A frameless motor drives each joint of an exoskeleton. It needs a housing that centres its stator on the joint and also carries the angle sensor's board. Heights are from the joint's web face.

- The web has a 97 mm recess to centre in, and M3 threads on a 90 mm circle at 0, 60, 120, 180, 230 and 310 degrees.
- Stator: 70 mm across, from 6 to 16 mm. Its windings and lead ends reach 23.5 mm.
- Sensor board: 58 mm across, 50 mm over the two flats that face the leads, lying at 26.5 mm, two M3 50 mm apart. A 28 mm magnet ring turns just under its middle.
- Phase leads leave at radius 30 between 250 and 290 degrees, sensor leads at 80 degrees. Their plugs, 12 × 5.2 and 10.7 × 4.3 mm, must pass.
- Motor torque: 2.1 N m at most. The winding's heat must get out.
- 200 a year.

Centring matters most here, because the stator's seat and the flange must run true to each other. Both are turned in 6061, which also carries the winding's heat to the web.

The stator is bonded in a 70.05 mm bore against a 1 mm shoulder. At 2.1 N m the bond sees 2,100 / 35 = 60 N over some 2,200 mm², so glue alone holds it and no screw distorts the laminations.

The flange is 3 mm thick and just under 97 mm, to pilot in the recess. The uneven screw pattern lets the cup go on one way only, with the leads toward their driver.

The end wall is also 3 mm. It starts at 23.5 mm, right above the leads, and carries the sensor board on its outside. A 42 mm mouth clears the magnet ring. Two arc slots, 7 mm wide, let the plugs through, so the motor's cables needn't be cut or soldered in place.

The part in build123d (millimetres):

```python
"""Motor cup. z runs from the web toward the sensor board. The web's face is at z = 1, so heights here are 1 mm more than those from that face; WEB alone counts the other way."""

import math
from contextlib import contextmanager
from build123d import *

CLEARANCE = {3: 3.4, 4: 4.5, 5: 5.5, 6: 6.6, 8: 9}
LEAD = 0.5  # lead-in of seats and pilots
WEB = (-1, 4)
STATOR_D = 70
STACK = 10
STATOR_Z = 7
LEAD_R, LEAD_AT, HALL_AT = 30, (250, 270, 290), 80
LEAD_SLOT, LEAD_SLOTS = 7, [(LEAD_AT[0], LEAD_AT[-1]), (HALL_AT - 10, HALL_AT + 10)]  # the phases and the Hall cable pass with their plugs on
CUP_FLANGE, CUP_D, CUP_TOP, CUP_WALL, CUP_MOUTH, CUP_CIRCLE = 97, 78, 27.5, 3, 42, 90
CUP_ANGLES = (0, 60, 120, 180, 230, 310)  # uneven, so that the cup goes on one way only
ENCODER_HOLES = [(-25, 0), (25, 0)]
WALL = 3
CUT = Mode.SUBTRACT


def sin(a):
    return math.sin(math.radians(a))


def cos(a):
    return math.cos(math.radians(a))


def polar(r, angles):
    return [(r * cos(a), r * sin(a)) for a in angles]


def above(z, points):
    """Places on a face that looks up."""
    return [Pos(x, y, z) for x, y in points]


@contextmanager
def prism(start, end, mode=Mode.ADD, plane=Plane.XY):
    """A sketch, extruded between two heights."""
    with BuildSketch(plane.offset(start)) as sketch:
        yield sketch
    extrude(sketch.sketch, amount=end - start, dir=plane.z_dir, mode=mode)


def turned(profile):
    """A solid of revolution about z from (radius, z) corners."""
    return Solid.revolve(Face(Wire.make_polygon([(r, 0, z) for r, z in profile])), 360, Axis.Z)


def holes(places, *wall):
    with Locations(*places):
        add(turned([(0, wall[0][1]), *wall, (0, wall[-1][1])]), mode=CUT)


def drill(places, d, depth, lead=0.0):
    holes(places, *([(d / 2 + lead, 0), (d / 2, -lead)] if lead else [(d / 2, 0)]), (d / 2, -depth))


def arc_slot(radius, first, last, width, mode=Mode.ADD):
    SlotArc(Edge.make_circle(radius, start_angle=first, end_angle=last), width, mode=mode)


CUP_HOLES = polar(CUP_CIRCLE / 2, CUP_ANGLES)
STATOR_SEAT = STATOR_D + 0.05  # bonded
MOTOR_CUP = [(STATOR_SEAT / 2 + LEAD, -WEB[0]), (CUP_FLANGE / 2 - 0.33, -WEB[0]), (CUP_FLANGE / 2 - 0.03, 0.3 - WEB[0]), (CUP_FLANGE / 2 - 0.03, WALL - WEB[0]), (CUP_D / 2, WALL - WEB[0]),
             (CUP_D / 2, CUP_TOP - 1), (CUP_D / 2 - 1, CUP_TOP), (CUP_MOUTH / 2, CUP_TOP), (CUP_MOUTH / 2, CUP_TOP - CUP_WALL), (STATOR_D / 2 - 1, CUP_TOP - CUP_WALL),
             (STATOR_D / 2 - 1, STATOR_Z + STACK), (STATOR_SEAT / 2, STATOR_Z + STACK), (STATOR_SEAT / 2, LEAD - WEB[0])]

with BuildPart() as cup:
    add(turned(MOTOR_CUP))
    drill(above(WALL - WEB[0], CUP_HOLES), CLEARANCE[3], WALL)
    with prism(CUP_TOP - CUP_WALL, CUP_TOP, CUT):
        for first, last in LEAD_SLOTS:
            arc_slot(LEAD_R, first, last, LEAD_SLOT)
    drill(above(CUP_TOP, ENCODER_HOLES), 3, CUP_WALL)

result = cup.part
```
